A greenhouse robot needs a rear end piece that closes its chassis, carries the switches and takes half the weight of a 48 kg machine when two people lift it; 20 are needed a year. Measured inward (x) from the body's end, across (y) from the middle and up from the ground, it is welded to a wall whose outer face is at x 65 and top at 253, between tub flanges 261 apart, and its outside at x 2 takes cover screws (M4 at y ±119, M3 at ±99, heights 156 and 244), a stop button and a main switch (22 mm, at y 80 and -60, height 205), a 16 mm start button (30, 180) and a 10 mm antenna stud (0, 230). On its top, at 256, stand two handle posts held by M6 screws from below (x 20, y ±106), and M4 screws hold a deck and a lid (x 52 and 77, y ±60), while an M5 battery screw at x 83, y 0 must stay reachable from above.

The piece has to be a panel, a shelf for the handles and a bridge to the wall at once, so I bend one channel from 3 mm 5052, which welds well to the tub. It is 260 wide, which leaves 0.5 beside each tub flange. The lower leg butts on the wall at x 65. The upper leg runs 20 further, over the wall's top, and gives the lid's screws a seat.

Lifting puts about 235 N on the two handle posts, and prying adds to the pull on their screws. These go in from below, so the lower leg has 11 mm holes under them that pass a 10 mm screw head and its driver. M4 clinch nuts and standoffs give the thin sheet real threads; the M3 holes are tapped. A 14 mm notch in the upper leg's edge leaves the battery screw open from above.

It is laser-cut and bent. The holes near the bends are drilled afterwards, so that bending can't pull them oval.

The model, in CadQuery:

```python
"""Rear nose. Its lip is notched over the battery bar's rear screw."""

import cadquery as cq

CLEAR = {2: 2.4, 2.5: 2.9, 3: 3.4, 4: 4.5, 5: 5.5, 6: 6.6, 8: 9}
CLINCH = {4: (5.4, 7.9, 2), 6: (8.7, 11, 4)}  # shank, body, height
STANDOFF_D = {3: 4.2, 4: 7.1}


def grid(us, vs):
    return [(u, v) for u in us for v in vs]


REAR = 340
SKIN = 2
WALL, BEND = 3, 4
NOSE_DEPTH, NOSE_HALF, NOSE_BOTTOM, NOSE_LIP = 65, 130, 142, 20
TUB_TOP = 256
NOSE_ROWS = (156, 244)
COVER_END_HOLES = grid((-119, 119), NOSE_ROWS)
END_PLATE_HOLES = grid((-99, 99), NOSE_ROWS)
NOSE_DECK_HOLES = grid((52,), (-60, 60))
NOSE_LID_HOLES = grid((NOSE_DEPTH + 12,), (-60, 60))
HANDLE_INSET = 20
HANDLE_SPAN = 212
POST_SPOTS, ACCESS_HOLE = grid((HANDLE_INSET,), (-HANDLE_SPAN / 2, HANDLE_SPAN / 2)), 11
STOP_AT, MAIN_AT, PANEL_HOLE = (80, 205), (-60, 205), 22.3  # on the rear nose
START_AT, START_D, ANTENNA_AT, ANTENNA_STUD = (30, 180), 16, (0, 230), 10  # beside them
REAR_PANEL = [([STOP_AT, MAIN_AT], PANEL_HOLE), ([START_AT], START_D + 0.3), ([ANTENNA_AT], ANTENNA_STUD + 0.3)]
BATTERY_X = 175
BATTERY_POSTS = grid((-82, 82), (0,))
POST_NOTCH = 14


def drill(origin, plane, points, d):
    """Cutters through one wall, starting at the given plane."""
    return cq.Workplane(plane, origin=origin).pushPoints(points).circle(d / 2).extrude(WALL)


deck_holes = NOSE_DECK_HOLES + NOSE_LID_HOLES
panel = REAR_PANEL
notches = [(REAR - BATTERY_X - BATTERY_POSTS[1][0], 0)]

face = (SKIN, 0, 0)
low = (0, 0, NOSE_BOTTOM)
high = (0, 0, TUB_TOP - WALL)
lip_end = NOSE_DEPTH + NOSE_LIP
outer = BEND + WALL  # outside radius of the bends

part = (
    cq.Workplane("XZ")
    .moveTo(NOSE_DEPTH, NOSE_BOTTOM)
    .lineTo(SKIN + outer, NOSE_BOTTOM)
    .tangentArcPoint((-outer, outer))
    .lineTo(SKIN, TUB_TOP - outer)
    .tangentArcPoint((outer, outer))
    .lineTo(lip_end, TUB_TOP)
    .lineTo(lip_end, TUB_TOP - WALL)
    .lineTo(SKIN + outer, TUB_TOP - WALL)
    .tangentArcPoint((-BEND, -BEND))
    .lineTo(SKIN + WALL, NOSE_BOTTOM + outer)
    .tangentArcPoint((BEND, -BEND))
    .lineTo(NOSE_DEPTH, NOSE_BOTTOM + WALL)
    .close()
    .extrude(NOSE_HALF, both=True)
)

part = (
    part.cut(drill(face, "YZ", COVER_END_HOLES, CLINCH[4][0]))
    .cut(drill(face, "YZ", END_PLATE_HOLES, 3))
    .cut(drill(high, "XY", POST_SPOTS, CLEAR[6]))
    .cut(drill(low, "XY", POST_SPOTS, ACCESS_HOLE))  # lets the handle's screw and its driver through
    .cut(drill(high, "XY", deck_holes, STANDOFF_D[4]))
)
for points, d in panel:
    part = part.cut(drill(face, "YZ", points, d))
for x, y in notches:
    part = part.cut(drill(high, "XY", [(x, y)], POST_NOTCH))
    part = part.cut(
        cq.Workplane("XY", origin=high)
        .moveTo((x + lip_end) / 2, y)
        .rect(lip_end - x, POST_NOTCH)
        .extrude(WALL)
    )

result = part
```
